Pivot for the jaw linkage of a gear puller.

- It passes through a 6 mm strap, a 15 mm arm or jaw, and a second 6 mm strap. All holes are 13 mm.
- Datum: the outer face of the first strap. The stack ends 27 mm from it.
- The joint must swing with about 1 mm of total side play, even with its nut fully tight.
- Nut: DIN 934 M10, 8 mm high, 17 mm across flats. Fitters take it off often to change the tool's reach, and carry one size of spanner for it.
- Load: the straps pull against the middle part. At worst one strap alone takes 22 kN.
- Oil and some damp.
- Six go into each tool, 18,000 a year.

The nut has to be tight and the joint free, so this is a shoulder bolt. The shoulder is 28 mm long against the 27 mm stack, and the nut locks on its end instead of on the strap.

The shoulder is 12.8 mm across, to run in the 13 mm holes. With all the play on one side, it is 7.75 mm from the strap's middle to the centre of pressure in half the middle part, so the bending stress is 22 kN x 7.75 mm / 206 mm³ = about 830 MPa. That calls for class 10.9, with a yield of 940.

At 18,000 a year it is cold headed from 23MnB4 wire. The hexagon is trimmed, the thread and relief are rolled, and the bolt is hardened and blackened.

A relief 2.5 mm long and 7.7 across lets the nut run right up to the shoulder. At 40 mm under the head, the bolt stands 4 mm out of the nut. The head is 17 mm across flats, like the nut, and 7.5 high.

The model, in FreeCAD:

```python
"""Bolt."""

from math import cos, radians, sin, tan

import FreeCAD as App
import Part
from FreeCAD import Vector

BREAK = 0.5  # chamfer of machined edges
PIVOT_HOLE = 13
SIDE_PLAY = 0.5  # between a strap and its arm or leg, set by the bolt's shoulder: it covers a leg that is forged thick
LEG_T = 15
STRAP_T = 6
BOLT_D = 10
BOLT_L = 40
BOLT_AF = 17
BOLT_HEAD_H = 7.5
STACK = LEG_T / 2 + SIDE_PLAY + STRAP_T  # from the middle of the leg to the outside of a strap
PLAIN_D, PLAIN_L = PIVOT_HOLE - 0.2, 2 * STACK  # the shoulder is the bearing
UNDER_HEAD_R, RELIEF_D, RELIEF_L = 0.2, 7.7, 2.5  # the DIN 76 relief lets the nut reach the shoulder


def hexagon(af, height):
    """A hexagon standing on z = 0, its corners chamfered 30 degrees at both ends."""
    low = (af - BREAK) / 2
    wide = low + height / tan(radians(30))
    r = af / 2 / cos(radians(30))
    corners = [Vector(r * cos(radians(a)), r * sin(radians(a)), 0) for a in range(0, 360, 60)]
    prism = Part.Face(Part.makePolygon(corners + corners[:1])).extrude(Vector(0, 0, height))
    return prism.common(Part.makeCone(low, wide, height)).common(Part.makeCone(wide, low, height))


down = Vector(0, 0, -1)
shoulder = Part.makeCylinder(PLAIN_D / 2, PLAIN_L, Vector(0, 0, 0), down)
relief = Part.makeCylinder(RELIEF_D / 2, BOLT_L, Vector(0, 0, 0), down)
thread = Part.makeCylinder(BOLT_D / 2, BOLT_L - PLAIN_L - RELIEF_L, Vector(0, 0, -BOLT_L))
thread = thread.makeChamfer(2 * BREAK, [e for e in thread.Edges if e.CenterOfMass.z < -BOLT_L + 0.1])

bolt = hexagon(BOLT_AF, BOLT_HEAD_H).fuse(shoulder).removeSplitter()

# the corner between the shoulder and the head
under_head = [e for e in bolt.Edges if abs(e.CenterOfMass.z) < 0.1 and e.BoundBox.XMax < PIVOT_HOLE / 2]
bolt = bolt.makeFillet(UNDER_HEAD_R, under_head)

result = bolt.fuse(relief).fuse(thread).removeSplitter()
Part.show(result)
```
